An optical instrument's body is held by two clamps, bored 84 mm and 8 mm wide, centred 20 mm either side of the tilt axis. End plates close it 94 mm ahead of that axis and 136 mm behind. Each plate enters 14 mm, with a spigot of 79.9 mm and, for the first 7 mm, 80.9 mm; four radial M3 screws hold it, 5 mm in from the tube's end, at 45° to the clamps' split. Its O-ring, 80.5 mm across when free, lies 11 mm in and must go home uncut, in a seat of 80 mm. Boards and optics up to 77 mm across slide through. It stands in rain and sun, and a push on the nose bends it with 33 N·m. We build 40 a year.

Clamps and plates fix the outside and the length, so what is left to choose is the wall and the shape of its mouths.

Drawn 6061 tube of 84 × 2.5 mm needs only facing and boring, and its 79 mm bore passes the 77 mm boards. Bending is no issue: 33 N·m over 12,670 mm³ at the front clamp is 2.6 MPa.

The mouths protect the seals. For 7.5 mm each end is bored to 81 mm, wider than the free O-ring, so the ring passes the four screw holes without touching their edges. A taper then leads it into the 80 mm seat, which runs to 16 mm depth and takes the ring and the end of the spigot.

The screw holes are 3.4 mm, drilled in a jig so that they meet the plates' threads. The wall is 1.5 mm there. The tube is anodised against weather.

CAD program (CadQuery, mm):

```python
"""Barrel tube."""

import cadquery as cq

TUBE_D, TUBE_WALL, TUBE_Z0, TUBE_Z1, TUBE_SEAT = 84, 2.5, -136, 94, 80
LID_LIP, LID_T, RIM_SCREW_Z = 2, 16, 7
TUBE_MOUTH, MOUTH_L = 81, 7.5  # wider than the plates' O-rings, which so pass the rim holes untouched
FRONT_Z, REAR_Z = TUBE_Z1 + LID_LIP, TUBE_Z0 - LID_LIP

RIM_ANGLES = (45, 135, 225, 315)
RIM_SCREW_D = 3.4

seat = [
    (TUBE_MOUTH + 2 * 0.3, 0),
    (TUBE_MOUTH, 0.3),
    (TUBE_MOUTH, MOUTH_L),
    (TUBE_SEAT, MOUTH_L + 1.5),
    (TUBE_SEAT, LID_T),
    (TUBE_D - 2 * TUBE_WALL, LID_T + 1),
]  # (diameter, depth) from either end

profile = [
    (TUBE_D / 2, TUBE_Z0),
    (TUBE_D / 2, TUBE_Z1),
    *[(d / 2, TUBE_Z1 - z) for d, z in seat],
    *[(d / 2, TUBE_Z0 + z) for d, z in seat[::-1]],
]
tube = cq.Workplane("XZ").polyline(profile).close().revolve(360, (0, 0, 0), (0, 1, 0))

rim_drills = (
    cq.Workplane("YZ")
    .pushPoints([(0, FRONT_Z - RIM_SCREW_Z), (0, REAR_Z + RIM_SCREW_Z)])
    .circle(RIM_SCREW_D / 2)
    .extrude(TUBE_D)
)
for angle in RIM_ANGLES:
    tube = tube.cut(rim_drills.rotate((0, 0, 0), (0, 0, 1), angle))

result = tube
```
